- Tread of a drive wheel on a driverless indoor carrier. It must grip dry sealed concrete and leave the wheel's bolts accessible.
- Wheel ring: aluminium, 160 mm outside diameter and 50 mm wide, primed for bonding. It has two grooves, 6 mm wide and 2 mm deep, centred 15 mm to each side of its middle, and a coarse knurl 16 mm wide between them.
- The wheel's axis runs 90 mm above the floor.
- The shell's wall is 6 mm outside the ring's outer face.
- Load: 420 N in normal running, up to 1.9 kN if the suspension bottoms. Drive torque reaches 59 Nm, at up to 100 rpm. The carrier also turns on the spot, which scrubs the tread.
- Worn wheels are exchanged as ring and tread together. 400 a year, with little money for tooling.

Ring and floor fix the thickness at 10 mm: 180 mm outside on a 160 mm ring. The material is a polyurethane of 93 Shore A, listed as TPU, hard enough for 1.9 kN on so thin a tread.

It is moulded straight onto the ring, so it needs no separate fitting and fills the grooves and knurl. The grooves hold it sideways and the knurl takes the torque. At the ring's surface 59 Nm is 740 N, which over 25,000 mm² of bond is only 0.03 MPa.

The tread is 0.6 mm higher in the middle than at its edges. That puts the contact at mid-width when the carrier turns on the spot. It also gives each mould half about 1.4° of draft, with the parting line on the crown, so a simple two-part mould is enough. The edges are rounded to 2 mm. The sides end flush with the ring and leave its bolt face free.

The part in FreeCAD (millimetres):

```python
"""Tyre."""

import FreeCAD as App
import Part
from FreeCAD import Vector

WHEEL_D = 180
RING_D = 160
WHEEL_WIDTH = 50
TREAD_CROWN = 0.6
TREAD_EDGE = 2
TYRE_GROOVE = (6, 2)
TYRE_GROOVE_PITCH = 30


def tyre_keys():
    """The section of the two grooves that hold the tyre sideways, about the wheel's middle"""
    width, depth = TYRE_GROOVE
    x0, x1 = RING_D / 2 - depth, RING_D / 2
    keys = []
    for z in (-TYRE_GROOVE_PITCH / 2, TYRE_GROOVE_PITCH / 2):
        z0, z1 = z - width / 2, z + width / 2
        points = [Vector(x0, 0, z0), Vector(x1, 0, z0), Vector(x1, 0, z1), Vector(x0, 0, z1)]
        keys.append(Part.Face(Part.makePolygon(points + points[:1])))
    return keys


def revolve(face):
    """The face turned once round the wheel's axis"""
    return face.revolve(Vector(0, 0, 0), Vector(0, 0, 1), 360)


r, half = WHEEL_D / 2, WHEEL_WIDTH / 2
points = [
    Vector(RING_D / 2, 0, -half),
    Vector(r - TREAD_CROWN, 0, -half),
    Vector(r, 0, 0),
    Vector(r - TREAD_CROWN, 0, half),
    Vector(RING_D / 2, 0, half),
]
tyre = revolve(Part.Face(Part.makePolygon(points + points[:1])))
tread_edges = [
    e for e in tyre.Edges
    if isinstance(e.Curve, Part.Circle) and abs(e.Curve.Radius - (r - TREAD_CROWN)) < 1e-4
]
tyre = tyre.makeFillet(TREAD_EDGE, tread_edges)
tyre = tyre.fuse([revolve(key) for key in tyre_keys()]).removeSplitter()

result = tyre
Part.show(result)
```
